People of different heights push a cart by this part, so it should offer a hold at any height from 950 to 1,100 mm above the floor and take a 300 N push or pull at its top. It mounts on two rear legs with flat rear-facing surfaces, which are the datum plane; 5.5 mm holes pierce them at 211 mm either side of the centreline, at heights of 768 and 819 mm, and each leg has a side flange whose inner face is 223.5 mm from the centreline, running 26 mm rearward and ending at 872 mm. Goods may be stacked right up to the datum plane, the handle may reach 200 mm behind it, and the cart is washed daily; 2,000 a year.

One stainless 304 tube, 20 mm across, fits each leg's hollow with 2.5 mm to the side flange. It rises, steps back to clear the load, then leans forward and inward to a crossbar at 1,169 mm. The inward lean draws the hands in from the cart's sides.

Each side carries 150 N at 350 mm above the upper screw, or 52.5 N·m. The cross hole leaves about 365 mm³, so a 3 mm wall sees 144 MPa; a 1.5 mm wall would see about 220 MPa, above 304's yield of about 205 MPa.

All six bends share a 45 mm radius, over two diameters, for a rotary-draw bender. The 5.3 mm holes for M5 screws lie in the straight ends, and the tube is polished after drilling.

The straight grips cover 980 to 1,133 mm, so the lowest 30 mm asked for is missed. The elbows must come down 40 mm, to 174 mm above the tube's ends; the straight grips then start at about 947 mm. The crossbar clears the load by only 34 mm.

The model, in FreeCAD:

```python
"""Handle. Origin: midway between the tube's ends."""

import math

import FreeCAD as App
import Part
from FreeCAD import Vector

TUBE_D, HANDLE_R = 20, 45
TUBE_T = 3  # bears a full pull at the upper holes, and the screws' squeeze
HANDLE_Y = 211
KNEE_H = 119  # here it leaves the legs
ELBOW_BACK, ELBOW_H = 89, 214  # foot of the upright grips
BAR_BACK, BAR_Y, BAR_H = 34, 175, 427  # crossbar
SCREW_HEIGHTS = (26, 77)  # above the tube's ends
TUBE_HOLE = 5.3
HANDLE_SIDE = [(0, HANDLE_Y, 0), (0, HANDLE_Y, KNEE_H), (-ELBOW_BACK, HANDLE_Y, ELBOW_H), (-BAR_BACK, BAR_Y, BAR_H)]
HANDLE_PATH = HANDLE_SIDE + [(x, -y, z) for x, y, z in reversed(HANDLE_SIDE)]


def rounded_path(points, radius):
    """Wire through the points, its corners rounded."""
    edges = []
    start = points[0]
    for before, corner, after in zip(points, points[1:], points[2:]):
        u = (before - corner).normalize()
        v = (after - corner).normalize()
        half = u.getAngle(v) / 2
        setback = radius / math.tan(half)
        arc_start = corner + u * setback
        arc_end = corner + v * setback
        arc_mid = corner + (u + v).normalize() * (radius / math.sin(half) - radius)
        edges.append(Part.LineSegment(start, arc_start).toShape())
        edges.append(Part.Arc(arc_start, arc_mid, arc_end).toShape())
        start = arc_end
    edges.append(Part.LineSegment(start, points[-1]).toShape())
    return Part.Wire(edges)


path = rounded_path([Vector(*p) for p in HANDLE_PATH], HANDLE_R)
outside, bore = [
    path.makePipeShell([Part.Wire(Part.makeCircle(r, Vector(*HANDLE_PATH[0])))], True, False)
    for r in (TUBE_D / 2, TUBE_D / 2 - TUBE_T)
]
handle = outside.cut(bore)
screw_holes = [
    Part.makeCylinder(TUBE_HOLE / 2, 2 * TUBE_D, Vector(-TUBE_D, y, h), Vector(1, 0, 0))
    for y in (-HANDLE_Y, HANDLE_Y)
    for h in SCREW_HEIGHTS
]

result = handle.cut(screw_holes)
Part.show(result)
```
